A gripper is bolted to a robot's tool adapter and has to return to the same centre each time it is taken off.

- The adapter has a 63 mm recess, open to at least 10 mm depth.
- The gripper's plate is 12 mm thick, of aluminium 6061, with a 63 mm bore through it. It lies flat on the adapter.
- Screws and a pin take the load and set the angle; this part only centres.
- Play in the adapter: no more than 0.05 mm on the diameter.
- It stays with the gripper when that comes off.
- At least 45 mm stays open through the middle.
- Nothing may stand out in front of the plate.
- Yearly need: 400.

A spigot machined on the plate itself would mean starting from a 16 mm plate and milling 4 mm off nearly all of it. A separate ring in the plate's bore does the same with little metal.

It is 16 mm long: 12 mm sit in the plate, flush with its front, and 4 mm enter the adapter. The plate's end is 63.08 mm across and is pressed in, so the ring stays with the gripper. The press fit closes the ring by nearly 0.06 mm where the plate grips it, and the spigot beside it by roughly 0.02 to 0.05 mm. A spigot turned to 62.96 mm beforehand would end up with about 0.06 to 0.09 mm of play in the recess, over the 0.05 mm allowed. So I first turn it to 63.26 mm, which is too wide for the plate's bore. The ring is pressed in from the plate's back, and the spigot is finished to 62.96 mm in place. That leaves 0.04 mm of play. Just behind the plate a groove, 1 mm wide and 62.5 mm across, lets the finishing cut run out without touching the plate. A short cone joins the groove to the pressed end. A 0.75 mm chamfer, of which finishing leaves about 0.6 mm, leads the spigot in.

The bore is 50 mm, with a wall of about 6.5 mm. I turn it from 6061, the plate's own alloy, so the press fit doesn't slacken as the gripper warms up.

CAD program (CadQuery, mm):

```python
"""Centring ring."""

import cadquery as cq

PLAY = 0.04
WRIST_BORE = 50
GRIPPER_BACK, GRIPPER_FRONT = 22, 34
ISO_RECESS = 63
CENTRING_SEAT = ISO_RECESS + 0.08  # pressed into the gripper plate, t6
FINISHING = 0.3  # left on the spigot's diameter, and taken off once the ring is in the plate
CENTRING_SPIGOT = ISO_RECESS - PLAY + FINISHING
CENTRING_GROOVE = ISO_RECESS - 0.5  # where the finishing cut runs out, behind the plate
CENTRING_RING = [(WRIST_BORE, 18, 1.5), (CENTRING_SPIGOT, 18, 0.6 + FINISHING / 2), (CENTRING_SPIGOT, GRIPPER_BACK - 1), (CENTRING_GROOVE, GRIPPER_BACK - 1),
                 (CENTRING_GROOVE, GRIPPER_BACK), (CENTRING_SEAT, GRIPPER_BACK + 1), (CENTRING_SEAT, GRIPPER_FRONT, 0.5),
                 (WRIST_BORE, GRIPPER_FRONT, 0.5)]


def chamfered(profile):
    """The (radius, z) corners of a turned profile with its chamfers cut."""
    corners, out = [cq.Vector(c[0] / 2, c[1]) for c in profile], []
    for k, corner in enumerate(corners):
        neighbours = (corners[k - 1], corners[(k + 1) % len(corners)])
        out += [corner + (n - corner).normalized() * profile[k][2] for n in neighbours] if len(profile[k]) > 2 else [corner]
    return [(p.x, p.y) for p in out]


def turned(profile):
    return cq.Workplane("XZ").polyline(chamfered(profile)).close().revolve(360, (0, 0), (0, 1))


result = turned(CENTRING_RING)
```
